Each end of a motor's stator core needs a piece that insulates it and guides the winding. One design should serve both ends; 60,000 a year.

The core has a 36 bore and 12 teeth, 5.2 wide, every 30°; its slots open inward and end at radius 34.3. Film liners, 0.25 thick, insulate the slots and stand 1.2 out of the core at each end. Each tooth gets 45 turns of 0.8 mm wire by needle. A 35 mm rotor turns in the bore.

Heights are from the core's end face, angles from a tooth.
- Front: three phase wires pass from coil to coil without touching. The housing bore is 75; a bearing hub 52.4 across stands at 7.
- Rear: a ring board, 1.6 thick and 44 to 69.6 across, with ears of R1.9 round the pins, rests at 8. Six knurled pins, 1.2 × 9.5, stand at radius 34.9 at 0, 60, 90, 150, 240 and 270°, and must pass through it. The housing bore here is 72.4 from 1.2 up, with recesses at the pins that leave room to radius 37.

The winding reaches 110 °C; test voltage is 1500 V. It must not feed a flame.

All features rise from one flat plate, so the part is moulded with its parting line at the flat back. Glass-filled PBT in a V0 grade bears the heat and the pull of the wire.

The plate is 1.2 thick and has the core's slots. On each tooth a saddle rises to 2.4 with R1.1 edges, so the wire doesn't bend over a sharp corner. A fence 5 high at the bore keeps the coil off the rotor and stays 2 mm short of the bearing hub. An outer rim 4.5 high holds the coil from outside.

Two prongs per tooth rise to 8. At the rear the board rests on them. At the front the wires run round them, each phase at its own level. On smooth prongs nothing would hold these levels: three wires of 0.8 share the 3.5 above the rim, and a slip of a few tenths would let two phases touch. So the lowest wire lies on the rim, and the prongs' outer faces have two steps of 0.45 for the upper wires to rest on: the face is 35.05 from the axis up to a height of 5.7, 34.6 up to 6.9, and 34.15 above. With its enamel the wire is nearly 0.9 thick, so a step carries half of it, and 0.3 stays free between phases. Each step is narrower than the one below, so the part still leaves the mould; the prongs' tips are 0.5 thick.

Six posts, 3.2 across, take the pins in holes of 1.1, a press fit 3.3 deep. The pin tips then reach 10.7, through the board. At the front the posts stay empty, the price of having one mould.

The part in CadQuery (millimetres):

```python
"""End insulator."""

import math
import cadquery as cq

DRAFT = 1
SLOTS = 12
STATOR_BORE = 36
TOOTH_W = 5.2
NECK_X = 19.4
YOKE_X = 33.4
SLOT_MOUTH = 2.8
TIP_X = 18.6
SLOT_R = 0.6
SLOT_BOTTOM_R = 8
HALF_PITCH = 180 / SLOTS
CHEEK_T, CHEEK_D, CHEEK_BORE, SADDLE_H, SADDLE_R = 1.2, 71.2, 36.4, 2.4, 1.1
FENCE_X, FENCE_H, RIM_X, RIM_H = 18.25, 5, 33.45, 4.5
PRONG_Y, PRONG_W, PRONG_T, PRONG_H = 3, 2.6, 1.5, 8
PRONG_STEP, PRONG_STEP_HEIGHTS = 0.45, (5.7, 6.9)  # half the enamelled wire rests on each step
COIL_X0 = 19.7
START_PINS = (0, 3, 8)
END_PINS = (9, 2, 5)
PIN_R = 34.9
PIN_D = 1.2
PIN_DEPTH = 3.3
PIN_POST_D = 3.2
PIN_BITE = 0.1


def polar(r, angle):
    return r * math.cos(math.radians(angle)), r * math.sin(math.radians(angle))


def slot_corners():
    """One flank of a slot that lies along x: the tooth tip, its neck, the yoke corner and the slot's bottom."""
    c, s = polar(1, HALF_PITCH)
    flank = [(x * c + TOOTH_W / 2 * s, x * s - TOOTH_W / 2 * c) for x in (NECK_X, YOKE_X)]
    return [(TIP_X, SLOT_MOUTH / 2), *flank, (YOKE_X / c, 0)]


def slot_cutter():
    """A slot that lies along x, as deep as the cheek is thick."""
    tip, neck, corner, bottom = slot_corners()
    flank = [(STATOR_BORE / 2 - 1, SLOT_MOUTH / 2), tip, neck, corner]
    points = [*[(x, -y) for x, y in flank], bottom, *flank[::-1]]
    slot = cq.Workplane("XY").polyline(points).close().extrude(CHEEK_T)
    rounded = [(x, side * y, SLOT_R) for x, y in (neck, corner) for side in (-1, 1)]
    for x, y, radius in [*rounded, (*bottom, SLOT_BOTTOM_R)]:
        slot = slot.edges("|Z").edges(cq.selectors.NearestToPointSelector((x, y, CHEEK_T / 2))).fillet(radius)
    return slot


def turned(part, angle):
    return part.rotate((0, 0, 0), (0, 0, 1), angle)


# a ring with the twelve slots; a tooth lies along x
insulator = cq.Workplane("XY").circle(CHEEK_D / 2).circle(CHEEK_BORE / 2).extrude(CHEEK_T)
slot = slot_cutter()
for k in range(SLOTS):
    insulator = insulator.cut(turned(slot, (2 * k + 1) * HALF_PITCH))

# the saddle that the wire bends over, and the fence that keeps it off the rotor
saddle = (
    cq.Workplane("YZ", origin=(NECK_X + 0.3, 0, 0))
    .center(0, SADDLE_H / 2)
    .rect(TOOTH_W, SADDLE_H)
    .extrude(YOKE_X - NECK_X - 0.3 - SLOT_R)
    .edges("|X and >Z")
    .fillet(SADDLE_R)
)
fence = (
    cq.Workplane("XY")
    .center((FENCE_X + COIL_X0) / 2, 0)
    .rect(COIL_X0 - FENCE_X, TOOTH_W - 0.1)
    .extrude(FENCE_H, taper=DRAFT)
)
for k in range(SLOTS):
    angle = 2 * HALF_PITCH * k
    insulator = insulator.union(turned(saddle, angle)).union(turned(fence, angle))

opening = (
    cq.Sketch()
    .regularPolygon(RIM_X / math.cos(math.radians(HALF_PITCH)), SLOTS, HALF_PITCH)
    .vertices()
    .fillet(SLOT_BOTTOM_R)
    .reset()
)
rim = (
    cq.Workplane("XY", origin=(0, 0, CHEEK_T))
    .circle(CHEEK_D / 2)
    .extrude(RIM_H - CHEEK_T, taper=DRAFT)
    .cut(
        cq.Workplane("XY", origin=(0, 0, CHEEK_T))
        .placeSketch(opening)
        .extrude(RIM_H - CHEEK_T, taper=-DRAFT)
    )
)
insulator = insulator.union(rim)

# prongs: the wire runs round them from coil to coil in front, and they carry the connection board behind
# their outer faces are stepped, which keeps the three phases apart; all steps start from the rim, so that their other walls are flush
for k, top in enumerate((*PRONG_STEP_HEIGHTS, PRONG_H)):
    thickness = PRONG_T - k * PRONG_STEP
    places = [
        cq.Location((0, 0, 0), (0, 0, 1), 2 * HALF_PITCH * i)
        * cq.Location((RIM_X + 0.1 + thickness / 2, y, 0))
        for i in range(SLOTS)
        for y in (-PRONG_Y, PRONG_Y)
    ]
    prongs = (
        cq.Workplane("XY", origin=(0, 0, RIM_H))
        .pushPoints(places)
        .rect(thickness, PRONG_W)
        .extrude(top - RIM_H, taper=DRAFT)
    )
    insulator = insulator.union(prongs)

# posts for the winding pins
posts = [polar(PIN_R, 2 * HALF_PITCH * k) for k in START_PINS + END_PINS]
insulator = insulator.union(
    cq.Workplane("XY").pushPoints(posts).circle(PIN_POST_D / 2).extrude(RIM_H, taper=DRAFT)
).cut(
    cq.Workplane("XY", origin=(0, 0, RIM_H))
    .pushPoints(posts)
    .circle((PIN_D - PIN_BITE) / 2)
    .extrude(-PIN_DEPTH)
)

result = insulator
```
